Four screw clamps hold a plug-in unit to a busway, and each needs a heel to prop its clamp plate off the rail, so that the plate's toe pinches the busway's flange with at least 300 N. From the M6 screw's axis, the plate reaches 23 mm forward to the toe and 28 mm back, and is 33 mm wide; the flange, 2.7 to 3.7 mm thick, lies on a ledge 15 mm behind the rail's face, and that face is flat for 8 mm to one side of the screw and 9 mm to the other. The screw pulls with 1,250 N, the clamp slides along the rail before it is tightened, and 8,000 heels are needed a year for indoor use.

The heel decides how the screw's pull is shared between rail and toe. It is a channel of 1.5 mm DC01 whose base is spot-welded to the plate and whose two legs stand on the rail. At 8,000 a year it is worth blanking and forming in a press tool. It is zinc plated after welding.

The legs are 18.2 mm high: the 15 mm ledge plus a middling 3.2 mm flange. From 8 mm behind the screw toward the nose they are cut back, by 1 mm at the end. The heel therefore bears behind the screw, and the toe gets at least 1,250 × 8 / 31 = 320 N. Legs bearing ahead of the screw could take the whole pull and leave the toe loose.

The channel is 16 mm wide, so both legs land on the rail's flat. It ends 10 mm ahead of the screw, which leaves 13 mm under the toe for the flange. Behind, it runs 24 mm back to prop the plate on thick flanges.

CAD program (build123d, mm):

```python
"""Clamp heel, drawn legs up: its base lies on the clamp plate at z = 0, its legs rise to the rail, and x runs from the screw's axis toward the toe."""

from build123d import *

SHEET = 1.5
M6_CLEAR = 6.6
RAIL_SEAT = 15
BUS_FLANGE = 3.2  # the busway's flange lies on the rail's edge, under the clamps' toes
HEEL = RAIL_SEAT + BUS_FLANGE
HEEL_TAIL, HEEL_NOSE = -24, 10  # from the screw
HEEL_FULCRUM, HEEL_RELIEF = -8, 1
SUBTRACT = Mode.SUBTRACT


class Outline(BaseSketchObject):
    """A polygon; a third number rounds that corner."""

    def __init__(self, *corners, mode=Mode.ADD):
        face = Polygon(*[c[:2] for c in corners], align=None, mode=Mode.PRIVATE).face()
        for x, y, radius in [c for c in corners if len(c) == 3]:
            face = face.fillet_2d(radius, [face.vertices().sort_by_distance((x, y, 0))[0]])
        super().__init__(face, mode=mode)


def bent(t, *path, r=None):
    """The section of a sheet bent along this middle line, with the inner radius r, or a corner's own."""
    points = [Vector(p[:2]) for p in path]
    ways = [(b - a).normalized() for a, b in zip(points, points[1:])]
    left, right = [], []
    for corner, point, before, after in zip(path, points, ways[:1] + ways, ways + ways[-1:]):
        mitre = (before + after).rotate(Axis.Z, 90) * t / 2 / (1 + before.dot(after))
        turn, inner = before.cross(after).Z, corner[2] if len(corner) == 3 else r or t
        for side, edge in ((1, left), (-1, right)):
            x, y, _ = point + mitre * side
            edge.append((x, y) if before == after else (x, y, inner if turn * side > 0 else inner + t))
    Outline(*right, *left[::-1])


def both_sides(*half):
    return [(-x, *rest) for x, *rest in half[::-1]] + list(half)


def circles(d, *places, mode=SUBTRACT):
    with Locations(*places):
        Circle(d / 2, mode=mode)


def at_x(x):
    return Plane.YZ.offset(x)


def rounds(plane, d, length, *places, taper=0, mode=Mode.ADD):
    with BuildSketch(plane) as sketch:
        circles(d, *places or [(0, 0)], mode=Mode.ADD)
    extrude(sketch.sketch, length, taper=taper, mode=mode)


def holes(plane, d, depth, *places):
    rounds(plane, d, depth, *places, mode=SUBTRACT)


side = 8 - SHEET / 2
with BuildPart() as heel:
    with BuildSketch(at_x(HEEL_TAIL)):
        bent(SHEET, *both_sides((side, SHEET / 2), (side, HEEL)))
    extrude(amount=HEEL_NOSE - HEEL_TAIL)
    with BuildSketch(Plane.XZ):  # the legs bear only behind the screw, so that it draws the toe onto the flange
        Outline((HEEL_FULCRUM, HEEL), (HEEL_NOSE, HEEL - HEEL_RELIEF), (HEEL_NOSE, HEEL))
    extrude(amount=side + SHEET, both=True, mode=SUBTRACT)
    holes(Plane.XY, M6_CLEAR, SHEET)

result = heel.part
```
